Inside a gas sensor's acid cup, a stack of thin electrodes and wet mats has to be held up under the lid. Heights in mm from the cup's floor.

- Cup: bore 15.2 at the floor, 15.4 at the top. Three bosses, 5 across and 6.6 high, stand at 0, 90 and 180° on a 13.5 circle; a pipe 3.5 across stands in the middle, 5.1 high.
- Stack: discs up to 12 across, seated at 9.6 and kept central. The lid presses them down with the force that squeezes the mats by 0.4.
- Four mat tabs, 3 wide, hang down at 45, 135, 225 and 315°, 6.5 to 7.0 from the axis.
- Platinum ribbons, 0.5 wide, rise out of the bosses' tops at 7.3 from the axis.
- The lowest electrode needs air from below.
- It stands in 4 M sulfuric acid for two years and is dropped in by hand.

The load has to reach the floor past three bosses and a pipe. I use four legs cut from one ring, 11.2 mm outside and 1.2 mm thick. The 4.2 mm gaps between them face the bosses with about 0.15 mm to spare, so the legs also stop the part from turning.

On top is a tray 12.2 mm across and 1.5 mm deep that centres the discs. Its 1.2 mm floor has a 3 mm hole for air. Notches 4 mm wide pass the mat tabs and notches 2 mm wide pass the ribbons. What remains of the edge is eight lugs. Seven of them, on a 15.1 mm circle, centre the part in the bore.

It is moulded in ABS, which stands the acid, in a plain two-part mould, with the legs drafted by 0.5°. The eighth lug is cut back by 0.5 mm. The gate is there, and its stub must not touch the bore.

The model, in CadQuery:

```python
"""Table. Tray for the stack, notched for wick tabs and collectors; its four legs key between the pin bosses.
z = 0 is 2.4 below the cup's floor, and the part is drawn turned by +22.5° from the brief's angles"""

import math

import cadquery as cq

DRAFT = 0.5
FLOOR_Z = 2.4
RIM_Z = 13.8
TABLE_D, TABLE_WALL, TABLE_HOLE, TRAY_D, TRAY_H = 15.1, 1.2, 3, 12.2, 1.5
GATE_FLAT = 0.5  # one lug of the table is cut back, so that the gate's stub clears the bore
LEG_D, LEG_GAP, TAB_NOTCH, FOIL_NOTCH, NOTCH_R, NOTCH_ANGLE = 11.2, 4.2, 4, 2, 5.75, 22.5
MEMBRANE = 0.2
WICK_T = 0.5
SEPARATOR_T = 1.5
SQUEEZE = 0.4
TAB_ANGLE = 45
WICK_Z = RIM_Z - WICK_T
SEPARATOR_Z = WICK_Z - SEPARATOR_T
TABLE_Z = SEPARATOR_Z + SQUEEZE - MEMBRANE
LEG_Z = TABLE_Z - TABLE_WALL


def leg_section(z, inset):
    """Outline of one leg at height z, drawn in by inset on all sides"""
    outer = LEG_D / 2 - inset
    inner = LEG_D / 2 - TABLE_WALL + inset
    side = LEG_GAP / 2 + inset
    outer_end = math.sqrt(outer**2 - side**2)
    inner_end = math.sqrt(inner**2 - side**2)
    diagonal = math.sqrt(0.5)
    return (
        cq.Workplane("XY", origin=(0, 0, z))
        .moveTo(outer_end, side)
        .threePointArc((outer * diagonal, outer * diagonal), (side, outer_end))
        .lineTo(side, inner_end)
        .threePointArc((inner * diagonal, inner * diagonal), (inner_end, side))
        .close()
        .val()
    )


table = (
    cq.Workplane("XY", origin=(0, 0, LEG_Z))
    .circle(TABLE_D / 2)
    .circle(TABLE_HOLE / 2)
    .extrude(TABLE_WALL + TRAY_H)
)
for angle, width in ((NOTCH_ANGLE, FOIL_NOTCH), (NOTCH_ANGLE + TAB_ANGLE, TAB_NOTCH)):
    notches = (
        cq.Workplane("XY", origin=(0, 0, LEG_Z))
        .polarArray(NOTCH_R + width / 2, angle, 360, 4)
        .rect(width, width)
        .extrude(TABLE_WALL + TRAY_H)
    )
    table = table.cut(notches)
gate = (
    cq.Workplane("XY", origin=(TABLE_D / 2, 0, LEG_Z))
    .rect(2 * GATE_FLAT, TABLE_D)
    .extrude(TABLE_WALL + TRAY_H)
)
tray = cq.Workplane("XY", origin=(0, 0, TABLE_Z)).circle(TRAY_D / 2).extrude(TRAY_H)
table = table.cut(gate).cut(tray)

leg_inset = (LEG_Z - FLOOR_Z) * math.tan(math.radians(DRAFT))
leg = cq.Workplane(
    obj=cq.Solid.makeLoft([leg_section(FLOOR_Z, leg_inset), leg_section(LEG_Z, 0)])
)
for i in range(4):
    table = table.union(leg.rotate((0, 0, 0), (0, 0, 1), NOTCH_ANGLE + 90 * i))

result = table
```
